Needed: the small gear between a motor and a screw in a compact drive worn at the waist.

- Motor shaft: 1.98 mm across, with a flat 0.78 mm from its axis. Up to 10.6 mN m at 8,700 rpm, in both directions.
- Mating wheel: 63 teeth, module 0.4, 20°, aluminium, profile shift -0.3. Centre distance 15 mm.
- The wheel's rim is 3 mm wide. In some drives it lies 0.5 to 3.5 mm from the mounting plate, in others 4.5 to 7.5 mm. One part must suit both.
- The shaft ends 7.5 mm in front of the plate.
- Quiet running, and little backlash for force control.
- 900 a year.

A centre distance of 15 mm at module 0.4 means 75 teeth in all, so 12 are left for this gear. Twelve teeth at 20° would be undercut. A profile shift of (17 - 12) / 17 = 0.29 prevents that, so I use 0.3, which matches the wheel's -0.3 and keeps the centre distance.

The gear is 7 mm long and covers both positions of the rim, so every drive takes the same part. The tooth force is only 10.6 / 2.4 = 4.4 N. Brass carries that easily, hobs cleanly and runs well on aluminium.

The bore is 2 mm with a flat, broached before hobbing. Adhesive fills the 0.02 mm of clearance and carries the torque without play, at only 10.6 N mm / (1 mm x 35 mm²) = 0.3 MPa. The flat is the backup: without the bond it would still drive the gear, but with about 2° of play each way. About 1 mm of metal remains between bore and tooth root, too little for a set screw.

The model, in CadQuery:

```python
"""Pinion."""

import math
import cadquery as cq

MOTOR_SHAFT_D = 2
MOTOR_FLAT = 0.8
MODULE = 0.4
PINION_TEETH = 12
SHIFT = 0.3
BACKLASH = 0.04
PINION_W = 7


def sin(angle):
    return math.sin(math.radians(angle))


def cos(angle):
    return math.cos(math.radians(angle))


def gear_outline(teeth, shift):
    """Teeth of 20 degrees, the first on +X. Each flank is drawn as one arc, within 0.015 of the involute; the hob cuts the true curve."""
    pitch = MODULE * teeth / 2
    base, root, tip = pitch * cos(20), pitch + MODULE * (shift - 1.25), pitch + MODULE * (shift + 1)
    involute = lambda r: math.tan(math.acos(min(base / r, 1))) - math.acos(min(base / r, 1))
    thick = MODULE * (math.pi / 2 + 2 * shift * sin(20) / cos(20)) - BACKLASH
    polar = lambda r, a: (r * math.cos(a), r * math.sin(a))
    flank = lambda k, side: [polar(r, 2 * math.pi * k / teeth + side * (thick / 2 / pitch + involute(pitch) - involute(r))) for r in (root, (root + tip) / 2, tip)]
    outline = cq.Workplane("XY").moveTo(*flank(0, -1)[0])
    for k in range(teeth):
        up, down = flank(k, -1), flank(k, 1)
        outline = (
            outline.threePointArc(up[1], up[2])
            .lineTo(*down[2])
            .threePointArc(down[1], down[0])
        )
        if k < teeth - 1:
            outline = outline.lineTo(*flank(k + 1, -1)[0])
    return outline.close()


shaft_r = MOTOR_SHAFT_D / 2
flat_y = math.sqrt(shaft_r**2 - MOTOR_FLAT**2)
shaft = (
    cq.Workplane("XY")
    .moveTo(MOTOR_FLAT, flat_y)
    .threePointArc((-shaft_r, 0), (MOTOR_FLAT, -flat_y))
    .close()
    .extrude(PINION_W)
)

pinion = gear_outline(PINION_TEETH, SHIFT).extrude(PINION_W).cut(shaft)

result = pinion
```
